- What it is for: the outer cover of a toy robot's headphones. It hides two screws and should look like an earphone with openings.
- Datum: the flat top of the ear cup; z outward, x fore and aft, y up, in mm.
- Ear cup top: an oval 49.2 × 40.8. The cap must not overhang it.
- Screw heads: at x ±16, 4.2 across and 1.9 high.
- Head spigot: round, 22.8 across, stands 1.6 above the cup in the middle.
- Locating holes in the cup: 2.3 across at the top, narrowing to 2.05 at the inner end, at y ±15.5, through a 1.6 wall.
- Service: the cap must come off to reach the screws and go back on.
- Height: no more than 8 above the cup.
- Use: indoors, knocked and dropped by children.
- Number: 200,000 a year, the same piece left and right.

Two screw heads and a spigot stand up under this cap, so it is a shallow ABS shell rather than a disc. The hollow clears the heads at x ±16 and is 2.8 mm deep over the spigot, with about 1.6 mm of plastic above it beside the bow tie.

The base is 48 × 39.6 mm, 0.6 mm inside the cup's edge all round. Two 2 mm pegs, 1.6 mm long, set it in the cup's holes. A small dab of hot melt holds it, so it can be prised off.

Curved slots give the look of an earphone. They go straight through along z, so cavity and core close on each other and no slide is needed. A raised bow tie runs fore and aft across them, with a small knob in the middle that brings the height to 6.5 mm. Both wings are alike, so one tool serves both ears.

The bow tie is cored from below. Solid down to the hollow, it would be 3.5 mm thick where the wings meet and 3.7 mm at the knob, over twice the 1.6 mm beside it, and would show sink marks. A pocket under each wing follows its top and leaves 1.6 mm above and at least 1.3 mm at the sides. A 1.5 mm hole up to z = 4.9 leaves 1.6 mm over it in the knob and 1 mm round it, and 1.8 mm between it and the pockets. All three are drafted and draw with the core.

The model, in FreeCAD:

```python
"""Ear cap. z = 0 lies on the ear cup; x is fore and aft."""

import math
import FreeCAD as App
import Part
from FreeCAD import Vector

DRAFT = 0.7
EAR_PEG_Z = 15.5
EAR_CAP_H = 6.5
WALL = 1.6
SLOPE = math.tan(math.radians(DRAFT))


def inset(points, by):
    """A polygon with every side moved inward."""
    turn = math.copysign(1, sum(a[0] * b[1] - a[1] * b[0] for a, b in zip(points, points[1:] + points[:1])))
    out = []
    for a, b, c in zip(points[-1:] + points[:-1], points, points[1:] + points[:1]):
        p, q = (Vector(s[1] - t[1], t[0] - s[0], 0).normalize() * turn for s, t in ((a, b), (b, c)))
        move = (p + q) * (by / (1 + p.dot(q)))
        out.append((b[0] + move.x, b[1] + move.y))
    return out


def polygon(points, z):
    corners = [Vector(u, v, z) for u, v in points]
    return Part.makePolygon(corners + corners[:1])


def raised(z, points, height, slope=SLOPE):
    """A polygon raised from a plane, with draft."""
    foot = polygon(points, z)
    if not slope:
        return Part.Face(foot).extrude(Vector(0, 0, height))
    return Part.makeLoft([foot, polygon(inset(points, slope * height), z + height)], True, True)


def oblong(u0, u1, v0, v1):
    return [(u0, v0), (u1, v0), (u1, v1), (u0, v1)]


def ellipse(z, a, b):
    return Part.Wire(Part.Ellipse(Vector(0, 0, z), a, b).toShape())


def shape(rows):
    return Part.makeLoft([ellipse(z, a, b) for z, a, b in rows], True, False, False, 8)


def disc(a, b):
    return Part.Face(ellipse(1, a, b)).extrude(Vector(0, 0, 7))


tie = 31  # half the angle of the bow tie
rise = 30 * math.tan(math.radians(tie))
wings = [[(0, 0), (s * 30, -rise), (s * 30, rise)] for s in (1, -1)]
bow = shape([(0.8, 23.1, 18.9), (3.9, 22.6, 18.5), (5.4, 15, 12.5), (6.3, 3.5, 3)])
pockets = [[(s * 2.5, 0), (s * 17.5, -9), (s * 19, -7), (s * 19, 7), (s * 17.5, 9)] for s in (1, -1)]  # under the wings, clear of slots and notches

cap = shape([(0, 24, 19.8), (1.7, 23.4, 19.2)])
dome = shape([(1, 21.4, 17.3), (3.1, 20.3, 16.4), (4, 16, 13.6), (4.4, 11.5, 10.8)])
knob = Part.makeCone(2, 1.5, EAR_CAP_H - 3, Vector(0, 0, 3))
cap = cap.multiFuse([dome] + [bow.common(raised(0, wing, 8, 0)) for wing in wings] + [knob])

cap = cap.cut(shape([(-1, 20, 16.4), (1.2, 19.6, 15.2), (2.3, 18.2, 14), (2.8, 11.3, 10.5)]))
for pocket in pockets:  # each follows the top of its wing, a wall below it
    cap = cap.cut(bow.translated(Vector(0, 0, -WALL)).common(raised(-1, pocket, 7)))
cap = cap.cut(Part.makeCone(0.8, 0.75, EAR_CAP_H - WALL - 2, Vector(0, 0, 2)))  # cores the knob

# curved slots
outer = disc(11, 10.3).cut(disc(9.4, 8.7))
inner = disc(5.6, 5.2).cut(Part.makeCylinder(2.4, 7, Vector(0, 0, 1)))
for slot in (outer, inner):
    for wing in wings:
        slot = slot.cut(raised(1, [(u - math.copysign(0.6, wing[1][0]), v) for u, v in wing], 7, 0))
    cap = cap.cut(slot)

for s in (1, -1):  # notches in the wings
    cap = cap.cut(raised(2, oblong(s * 20.6, s * 26, -6, 6), 5, -SLOPE))
for s in (1, -1):
    cap = cap.fuse(Part.makeCylinder(1, 3.6, Vector(0, s * EAR_PEG_Z, -1.6)))

result = cap
Part.show(result)
```
